- Four of these hold an air cylinder together and onto the steel head of a clamp.
- From the seat under the bolt's head, each passes through 38.1 mm of aluminium block, an 88 mm open gap, another 38.1 mm block and a 9.5 mm plate. The holes are 8.5 mm with sharp edges.
- Beyond that, at 173.7 mm, is an M8 thread in steel, 17 mm deep.
- Tightened to 12 N m with threadlocker, by an ordinary 13 mm spanner from behind.
- Air at 6 bar pushes the ends apart with 2.25 kN in all, at every stroke. It acts out to the seals round the cylinder's tube, 69.1 mm across.
- The bolt is exposed to weld spatter and shop air.
- Needed: 6,000 a year.

At 6,000 a year a headed bolt wastes far less steel than one turned from hexagon bar. It is cold headed from 23MnB4, its thread is rolled, and it is hardened to class 8.8 and blackened.

The length under the head is 185 mm: 173.7 mm of grip and 11.3 mm in the steel thread, about 1.4 diameters. The thread is 28 mm long, so it starts inside the front block and the shank in the open gap stays plain.

At 12 N m each bolt pulls 12 / (0.2 × 0.008) = 7.5 kN, or 205 MPa on the thread's 36.6 mm². The air adds at most 563 N a bolt, so the joint never opens.

The hexagon is 13 mm across flats and 5.3 mm high. The radius under the head is only 0.2 mm, which clears the sharp edge of the 8.5 mm hole by 0.05 mm while the bolt stands central. The hole lets it stand up to 0.25 mm off, and then the radius would ride on a sharp edge and the head wouldn't seat flat. So the rear block's designer is asked for a 0.3 mm chamfer on the four holes under the heads. It clears the radius by 0.1 mm even with the shank against the side of the hole.

CAD program (build123d, mm):

```python
"""Tie bolt."""

from build123d import *

TIE_D = 8
TIE_L = 185
TIE_AF, TIE_HEAD_H = 13, 5.3  # the head of ISO 4014; tightened to 12 N m with threadlocker
TIE_ROOT = 0.2  # needs a 0.3 chamfer on the hole under the head


def section(points):
    """Half a section through the z axis, from (diameter, z)."""
    with BuildSketch(Plane.XZ) as sketch:
        Polygon(*[(d / 2, z) for d, z in points], align=None)
    return sketch.sketch


def hexagon(across_flats, z=0, turn=0):
    with BuildSketch(Plane.XY.offset(z)) as sketch:
        RegularPolygon(across_flats / 2, 6, major_radius=False, rotation=turn)
    return sketch.sketch


def rims(shape, d):
    return shape.edges().filter_by(GeomType.CIRCLE).filter_by(lambda edge: abs(2 * edge.radius - d) < 0.01)


TIE_HEAD = [(TIE_AF + 2.2, 0), (TIE_AF + 2.2, TIE_HEAD_H - 0.8), (TIE_AF - 0.5, TIE_HEAD_H), (0, TIE_HEAD_H)]  # before its flats
TIE_TIP = [(0, -TIE_L), (TIE_D - 1.6, -TIE_L), (TIE_D, 0.8 - TIE_L)]

with BuildPart() as bolt:
    revolve(section([(0, 0), *TIE_HEAD]), Axis.Z)
    extrude(hexagon(TIE_AF), TIE_HEAD_H, mode=Mode.INTERSECT)
    revolve(section([*TIE_TIP, (TIE_D, 0), (0, 0)]), Axis.Z)
    fillet(rims(bolt.part, TIE_D).sort_by(Axis.Z)[-1], TIE_ROOT)

result = bolt.part
```
